Design the plate that closes each end of a row of battery cells. Measure from the row's end face, the middle of its width and the steel rail under the plate.

- The cells press on a width of 160 mm.
- A steel band, 40 × 0.8 mm, loops round both plates. It runs 82 mm either side of the middle, turns with an inside radius of 8 mm, and is centred 43 mm above the rail. It pulls with 4.1 kN when new and 5.5 kN once the cells have swollen.
- The band is pushed on from above and must stop at its height.
- One upright M6 bolt, 13.5 mm from the row, holds the plate down on the rail. The plate must be able to shift outward as cells swell.
- A lifting frame is screwed on top with M6, 15 mm from the row and 23 mm either side of the middle.
- A plastic trough passes 89.5 mm above the rail.
- 88,000 plates a year.

The cells push over the plate's whole width, but the band holds it only at the edges, so the plate is a beam. At 5.5 kN the moment is 2,750 N × (82 − 40) mm = 115,500 N mm.

I use a hollow section 20 mm deep, with 2.5 mm skins joined by slanting webs. The skins see 115,500/(17.5 × 2.5 × 86) = 31 MPa, which is low for 6063-T6. The section is the same over the full 86 mm height, so plates are sawn from one extrusion.

The extrusion also supplies most details:

- The bolt's port is 15 × 6.6 mm, so the bolt doesn't stop the plate from shifting outward.
- Two round bores are tapped M6, 15 mm deep, for the lifting frame.
- Two beads stand 0.6 mm proud of the outer face. They are milled away above 23 mm, and the band rests on what remains.

The top edge is chamfered by 1.2 mm to lead the band on.

The model, in build123d:

```python
"""End plate. The band is pushed over a lead-in and down onto two beads. A lifting frame, screwed on top of all four plates, ties the rows together from the welding until they are bolted down."""

import math
from build123d import *

SIDES = (1, -1)
CLEAR = {3: 3.4, 4: 4.5, 5: 5.5, 6: 6.6, 16: 17.5}  # ISO 273 clearance holes
COARSE = {3: 0.5, 4: 0.7, 5: 0.8, 6: 1, 16: 2}  # ISO 261 pitches
CELL_W = 160
FILM_T = 0.5
END_T = 20
END_H = 86
END_R = 8
END_WALL = 2.5
END_LEAD, END_LEAD_ANGLE = 1.2, 30
BAND_W = 40
BAND_PLAY = 1.5
END_HALF = CELL_W / 2 + FILM_T + BAND_PLAY
BAND_Z = (END_H - BAND_W) / 2
TRUSS_YS, BEAD_W, BEAD_H = range(5, 78, 18), 8, 0.6
HOIST_PORTS, HOIST_D, HOIST_DEPTH = [(15, s * TRUSS_YS[1]) for s in SIDES], 6, 15


def rect(u0, u1, v0, v1, r=0):
    """A rectangle between its edges, with corners of radius r."""
    return oblong(abs(u1 - u0), abs(v1 - v0), r, (u0 + u1) / 2, (v0 + v1) / 2)


def oblong(w, h, r=0, u=0, v=0):
    """A rectangle about its middle, with corners of radius r."""
    with BuildSketch(mode=Mode.PRIVATE) as sketch:
        with Locations((u, v)):
            if 2 * r >= min(w, h):
                SlotOverall(max(w, h), min(w, h), rotation=0 if w > h else 90)
            elif r:
                RectangleRounded(w, h, r)
            else:
                Rectangle(w, h)
    return sketch.face()


def disc(d, u=0, v=0):
    with BuildSketch(mode=Mode.PRIVATE) as sketch:
        with Locations((u, v)):
            Circle(d / 2)
    return sketch.face()


def across(axis, at):
    """The sketch plane square to an axis: (y, z) across X, (x, z) across Y, (x, y) across Z."""
    return {"X": Plane.YZ.offset(at), "Y": Plane.XZ.offset(-at), "Z": Plane.XY.offset(at)}[axis]


def pad(axis, a, b, *sketches, mode=Mode.ADD):
    """Extrudes sketches along an axis from a to b."""
    plane = across(axis, min(a, b))
    extrude([plane * s for s in sketches], abs(b - a), dir=getattr(Axis, axis).direction, mode=mode)


def cut(axis, a, b, *sketches):
    pad(axis, a, b, *sketches, mode=Mode.SUBTRACT)


def taper(axis, *levels, mode=Mode.ADD):
    """A drafted body through (height, sketch) levels."""
    loft([across(axis, at) * s for at, s in levels], ruled=True, mode=mode)


def holes(axis, a, b, d, places):
    cut(axis, a, b, *[disc(d, *p) for p in places])


def end_plate_section():
    """A truss between two skins, which carries the cells' pressure out to the band; x runs from the cells outward."""
    port, h = CLEAR[6] / 2, END_WALL / 2
    nodes = [Vector(h if k % 2 else END_T - h, y) for k, y in enumerate(TRUSS_YS)]
    with BuildSketch(mode=Mode.PRIVATE) as voids:
        add(rect(END_WALL, END_T - END_WALL, port + END_WALL, END_HALF - END_WALL))
        fillet(voids.vertices().group_by(Axis.X)[-1].sort_by(Axis.Y)[-1], END_R - END_WALL)
        for a, b in zip(nodes, nodes[1:]):
            SlotCenterPoint((a + b) / 2, b, END_WALL, mode=Mode.SUBTRACT)
        add(disc(HOIST_D + 2 * END_WALL - 1, *HOIST_PORTS[0]), mode=Mode.SUBTRACT)
        mirror(about=Plane.XZ)
        add(rect(END_WALL, END_T - END_WALL, -port, port))  # bolt port, long enough for the row to swell
        offset(amount=-h)
        offset(amount=h)
    with BuildSketch(mode=Mode.PRIVATE) as section:
        add(rect(0, END_T, -END_HALF, END_HALF))
        fillet(section.vertices().group_by(Axis.X)[-1], END_R)
        fillet(section.vertices().group_by(Axis.X)[0], 1)
        add([oblong(2 * BEAD_H, BEAD_W, 0.5, END_T, s * TRUSS_YS[2]) for s in SIDES])
        add([voids.sketch, *[disc(HOIST_D - COARSE[HOIST_D], *p) for p in HOIST_PORTS]], mode=Mode.SUBTRACT)
    return section.face()


foot = END_H - END_LEAD / math.tan(math.radians(END_LEAD_ANGLE))
with BuildPart() as lead_in:
    pad("Z", foot, END_H, oblong(3 * END_T, 3 * END_HALF))
    taper("Z", *[(z, oblong(2 * (END_T - less), 2 * (END_HALF - less), END_R - less)) for z, less in ((foot, 0), (END_H, END_LEAD))], mode=Mode.SUBTRACT)
with BuildPart() as plate:
    pad("Z", 0, END_H, end_plate_section())
    cut("X", END_T, END_T + BEAD_H, rect(-END_HALF, END_HALF, BAND_Z, END_H))
    add(lead_in.part, mode=Mode.SUBTRACT)
    holes("Z", END_H - HOIST_DEPTH, END_H, HOIST_D, HOIST_PORTS)

result = plate.part
```
